A robot's right-hand column is a bare plate with sensor wiring on its outer side. It needs a cover that also carries the operator's pendant.

Datum: x = 0 on the column's inner face, outward positive; y = 0 at mid depth, forward positive; z = 0 at its foot.

1. The column is 15 thick, 97.6 deep and 446 high.
2. It has M4 threads at x = 7.5 in its rear edge at z = 129 and 310, and in its front edge at z = 129, 331, 355.5, 427.5 and 440.5. The upper four in front also hold the bridge's front panels.
3. Wiring needs at least 15 mm beside the column.
4. The machine's side limit is x = 36.
5. The bridge's top cover, next to it, lies at z = 451.
6. The pendant's holder is screwed on with M3 at y = ±32, z = 351. The pendant weighs 0.42 kg and is taken out many times a day.
7. Nobody should meet a sharp upper corner.

Build rate: 300 a year.

A channel of 1.2 mm DC01 wraps the column from outside. It is 100 mm deep, so its cheeks lie on the column's edges, and 35 mm wide, which leaves 18.8 mm for the wiring.

For the upper corner, the outer wall is carried on and rolled over a 30 mm radius to form the top at z = 451.2, level with the bridge. The cheeks are cut to the same curve. Wall and cheeks are not joined there: the rolled part is narrower and leaves a 2 mm slit on each side, so the piece needs no weld and can be made by laser, brake and roll alone.

The sheet is too thin for a lasting M3 thread under a pendant that is handled all day. Two 4.2 mm holes take pressed-in nuts from inside instead.

Seven 4.5 mm holes match the column's threads. The front row also takes the screws of the bridge's front panels. Powder coat finishes it, with the nut holes masked.

CAD program (OpenSCAD, mm):

```openscad
// Right column cover.

$fn = 180;
eps = 0.1;

CLEAR_M4 = 4.5;
CLINCH_HOLE_M3 = 4.2;
COVER_T = 1.2;
COVER_RELIEF = 3.2;
WIDTH = 600;
SPAN = 530;  // between the columns
FLOOR_Z = 50;
BRIDGE_D = 100;
BEAM_Z = 432;
BEAM_H = 96;
BEAM_SPACER = 20;
BRIDGE_TOP = BEAM_Z + BEAM_H / 2 + BEAM_SPACER + COVER_T;
COLUMN_T = 15;
COLUMN_R = 30;
COLUMN_W = (WIDTH - SPAN) / 2;
COLUMN_SCREW_Z = [179, 360];
// from the beam's middle
LOW_STRIP_SCREW = -51;
WIDE_BAND_SCREWS = [-26.5, 45.5];
TOP_STRIP_SCREW = 58.5;
FRONT_COVER_SCREW_Z = [
    for (z = concat(LOW_STRIP_SCREW, WIDE_BAND_SCREWS, TOP_STRIP_SCREW)) BEAM_Z + z
];
HOLDER_Z = 401;
HOLDER_SCREW_Y = [-32, 32];

t = COVER_T;
half = BRIDGE_D / 2;
top = BRIDGE_TOP - FLOOR_Z;
straight = top - COLUMN_R - 2;

function arc(centre, r, from, to) = let (steps = ceil($fn / 4)) [
    for (k = [0:steps])
        let (a = from + (to - from) * k / steps)
        centre + r * [cos(a), sin(a)]
];

// An (x, z) outline, extruded along y from the given y.
module prism_y(points, y, width) {
    translate([0, y + width, 0])
        rotate([90, 0, 0])
            linear_extrude(width)
                polygon(points);
}

// Column sheet, bent round the front and rear edges.
module column() {
    x = COLUMN_W - 2 * t;
    y = half - 2 * t;
    linear_extrude(straight)
        polygon(concat(
            [[0, -half]],
            arc([x, -y], 2 * t, -90, 0),
            arc([x, y], 2 * t, 0, 90),
            [[0, half], [0, half - t]],
            arc([x, y], t, 90, 0),
            arc([x, -y], t, 0, -90),
            [[0, t - half]]
        ));
}

// Sheet curving from the column's side into its top.
module top_bend() {
    centre = [COLUMN_W - COLUMN_R, top - COLUMN_R];
    prism_y(concat(
        [[COLUMN_W, straight - 10]],
        arc(centre, COLUMN_R, 0, 90),
        [[0, top], [0, top - t]],
        arc(centre, COLUMN_R - t, 90, 0),
        [[COLUMN_W - t, straight - 10]]
    ), COVER_RELIEF - half, BRIDGE_D - 2 * COVER_RELIEF);
}

// Flat end of the curved top, joined to the column below the relief slot.
module cheek(y) {
    translate([0, y, straight - 1])
        cube([COLUMN_W - COVER_RELIEF, t, 3]);
    prism_y(concat(
        [[0, straight + 1.5], [COLUMN_W, straight + 1.5]],
        arc([COLUMN_W - COLUMN_R, top - COLUMN_R], COLUMN_R, 0, 90),
        [[0, top]]
    ), y, t);
}

// Hole through the sheet, about a point on its outer face.
module drill(point, turn, d) {
    translate(point)
        rotate(turn)
            cylinder(d = d, h = 2 * (t + eps), center = true);
}

difference() {
    union() {
        column();
        top_bend();
        for (y = [-half, half - t])
            cheek(y);
    }

    for (z = COLUMN_SCREW_Z)
        drill([COLUMN_T / 2, -half, z - FLOOR_Z], [90, 0, 0], CLEAR_M4);
    for (z = concat(COLUMN_SCREW_Z[0], FRONT_COVER_SCREW_Z))
        drill([COLUMN_T / 2, half, z - FLOOR_Z], [90, 0, 0], CLEAR_M4);
    for (y = HOLDER_SCREW_Y)
        drill([COLUMN_W, y, HOLDER_Z - FLOOR_Z], [0, 90, 0], CLINCH_HOLE_M3);
}
```
